Behind each of a window robot's two spray nozzles sits a water tank of at least 20 ml; this is its body, open below, where a flat base closes it 9.9 mm under the nozzle's axis. With zero on that axis at the root of the nozzle's feed stub (x across, y inward, z up), the stub is 10 mm across and 5.5 mm long with a 10 x 2 O-ring, a 5 mm felt wick lies from z = -2.5 to 2.5 and rests on posts at (0, 23), (41.5, 23) and (41.5, 9), and two 2 mm probes enter from above at (±4, 9). The filler is at (35, 16), under a seat at z = 25 with a seal squeezed to 1.4 mm; a motor limits x at -21 and a floor rib at 47, and screw bosses limit y at 30. The robot works in any heading, and 100,000 tanks are needed a year.

The room between motor and rib takes a box of 60 x 25 mm with 1.6 mm walls. With its roof at z = 13.5 it holds about 26 ml.

ABS moulds cleanly and welds to a base of the same plastic. The open bottom lets one core form the whole inside, and a slide forms the socket for the stub. The socket's 13.2 mm gland squeezes the O-ring by about a fifth.

Three posts hang from the roof to z = 2.2. They pinch the wick by 0.3 mm, so it stays put when the robot turns. Two bosses lengthen the probes' seats. The filler neck, 15 mm across, rises to z = 23.6 and leaves the 1.4 mm for its seal.

A 1.5 mm hole in the roof lets air in as the water leaves. It needs a membrane over it, or a full tank would leak in every heading: on upright glass the roof stands upright too, and the hole is near its middle.

CAD program (build123d, mm):

```python
"""Tank. The brief's zero, on the nozzle's axis at the root of the stub, lies at (0, -89, 30.5) here; the axes point the same way."""

from math import radians, tan
from build123d import *

DRAFT = 0.6
LEAD_IN = 0.3
SIDES = (-1, 1)
PANEL_Y = 105.1
RECESS_DEEP = 5.6
NOZZLE_Z = 30.5
PANEL_BACK = RECESS_DEEP + 1.8
CUP_BOSS = 6.5
CUP_T = 2.2
FEED_D = 10
CUP_Y = PANEL_Y - PANEL_BACK - CUP_BOSS - CUP_T
SQUEEZED = 1.4
TANK_X0, TANK_X1, TANK_Y0, TANK_Y1 = -14, 46, -85, -60
TANK_Z = 19
TANK_TOP = 44
TANK_WALL = 1.6
SOCKET_D = 17
GLAND_D = 13.2
GLAND_L = 2.6
WICK_T = 5
WICK_PRESS = 0.3
WICK_LEGS = (0, 41.5)
WICK_Z = NOZZLE_Z - WICK_T / 2
WICK_POSTS, POST_D = [(WICK_LEGS[0], -66), (WICK_LEGS[1], -66), (WICK_LEGS[1], -80)], 2.6
PROBES = [(s * 4, -80) for s in SIDES]
BREATHER_AT = (16, -70)
FILLER_AT = (35, -73)
FILLER_D = 10.4
NECK_D = 15
PLUG_Z = 57
PLUG_FLOOR = 1.5
NECK_TOP = PLUG_Z - PLUG_FLOOR - SQUEEZED


def flat(*shapes):
    """A sketch of oblongs (width, length, corner radius, x, y)."""
    with BuildSketch() as sketch:
        for w, l, r, *at in shapes:
            with Locations(tuple(at) or (0, 0)):
                RectangleRounded(w, l, r) if r else Rectangle(w, l)
    return sketch.sketch


def prism(sketch, z0, z1, draft=DRAFT, mode=Mode.ADD, plane=Plane.XY):
    """Extrudes a sketch from z0 to z1; it narrows on the way by the draft."""
    solid = extrude(sketch, amount=abs(z1 - z0), dir=(0, 0, 1), mode=Mode.PRIVATE)
    if draft:
        solid = Part([one.draft(one.faces().filter_by(Plane.XY, reverse=True), Plane.XY, draft) for one in solid.solids()])
    add(plane.offset(z0) * (solid if z1 > z0 else solid.mirror(Plane.XY)), mode=mode)


def boss(d, z0, z1, draft=DRAFT, mode=Mode.ADD):
    """A round boss that is d across at z0, and narrows toward z1 by the draft."""
    tip = d / 2 - abs(z1 - z0) * tan(radians(draft))
    with Locations((0, 0, (z0 + z1) / 2)):
        if draft:
            Cone(*((d / 2, tip) if z1 > z0 else (tip, d / 2)), abs(z1 - z0), mode=mode)
        else:
            Cylinder(d / 2, abs(z1 - z0), mode=mode)


def bore(d, z0, z1, draft=0, lead=LEAD_IN):
    """A hole from its mouth at z0 to z1, with a lead-in."""
    boss(d, z0, z1, draft, Mode.SUBTRACT)
    if lead:
        boss(d + 2 * lead, z0, z0 + (lead + 0.1) * (1 if z1 > z0 else -1), 45, Mode.SUBTRACT)


FACING = Plane((0, 0, 0), x_dir=(-1, 0, 0), z_dir=(0, 1, 0)).location  # y up, z toward the rear


def tank_outline(less):
    return flat((TANK_X1 - TANK_X0 - 2 * less, TANK_Y1 - TANK_Y0 - 2 * less, 4 - less, (TANK_X0 + TANK_X1) / 2, (TANK_Y0 + TANK_Y1) / 2))


FEED = Pos(0, 0, NOZZLE_Z) * FACING  # the front nozzle's axis; z is y

rim, roof, mouth = TANK_Z + TANK_WALL, TANK_TOP - TANK_WALL, 0.2 - CUP_Y
with BuildPart() as tank:
    prism(tank_outline(0), rim, TANK_TOP)
    fillet(tank.faces().sort_by(Axis.Z)[-1].edges(), 1.2)
    with Locations(FEED):
        boss(SOCKET_D, TANK_Y0 + 1, mouth, 1)
    with Locations(FILLER_AT):
        boss(NECK_D, TANK_TOP, NECK_TOP, 1)
    prism(tank_outline(TANK_WALL), rim, roof, DRAFT, Mode.SUBTRACT)
    with Locations(*WICK_POSTS):
        boss(POST_D, roof, WICK_Z + WICK_T - WICK_PRESS)
    with Locations(*PROBES):
        boss(4.4, roof, roof - 3, 1)
        bore(2.1, TANK_TOP, roof - 3)
    with Locations(FEED):
        bore(GLAND_D, mouth, mouth + GLAND_L, lead=0.4)
        bore(FEED_D + 0.3, mouth + GLAND_L, TANK_Y0 + TANK_WALL + 0.5, lead=0)
    with Locations(FILLER_AT):
        bore(FILLER_D + 0.2, NECK_TOP, roof, DRAFT, 0.4)
    with Locations(BREATHER_AT):
        bore(1.5, TANK_TOP, roof, lead=0)

result = tank.part
```
